The fixed side of a 125 A breaker contact needs a facing where the circuit makes and breaks. There is one in each of the two poles, so 6,000 a year.

It sits on a copper-plated steel strip, 24.2 mm wide and flat from 2.1 mm below our datum to 2.8 mm above. The contacts must first touch 1 mm in front of that flat. The moving side is a silvered copper edge, 3 mm wide and centred, which then covers the height from the datum down to 2.5 mm below. As its spring is pressed further, it slides down by about another 0.2 mm. Contact force is estimated at 4.5 N.

The facing carries 125 A continuously and has to part on a 6 kA fault without welding shut. The arc should start on it and then run down the steel. Air outside the case reaches 40 °C.

Bare copper or steel could weld at this point, so the facing is silver with tin oxide, which resists both welding and the arc. The material is made from powder, and a plain block can be pressed and sintered straight to size.

The block is 8 x 5 x 1 mm. Its thickness puts the touching plane 1 mm in front of the seat, where the moving contact expects it.

Across the pole, 8 mm leaves 2.5 mm of facing on each side of the 3 mm edge, so an arc that starts at the side of the contact still stands on silver. The 5 mm height is centred on the datum, so it covers the whole nose of the moving contact when they first touch.

The back is brazed to the steel. Braze hardly wets silver with tin oxide, and the joint of a block that is that material right through could let go. So the rear 0.2 mm of its 1 mm is fine silver, pressed and sintered in one with the rest, which leaves 0.8 mm of silver with tin oxide to face the arc. On the flat the joint has 8 x 4.6 = 37 mm² and carries 125 A at 3.4 A/mm². There are no holes or steps, and with its silver back to the steel the block fits either way up.

The model, in OpenSCAD:

```openscad
// Main contact tip.

$fn = 96;

TIP_T = 1;  // the rear 0.2, from Z = 0, is fine silver for the braze
tip = [8, 5];

translate([-tip[0] / 2, -tip[1] / 2, 0])
    cube([tip[0], tip[1], TIP_T]);
```
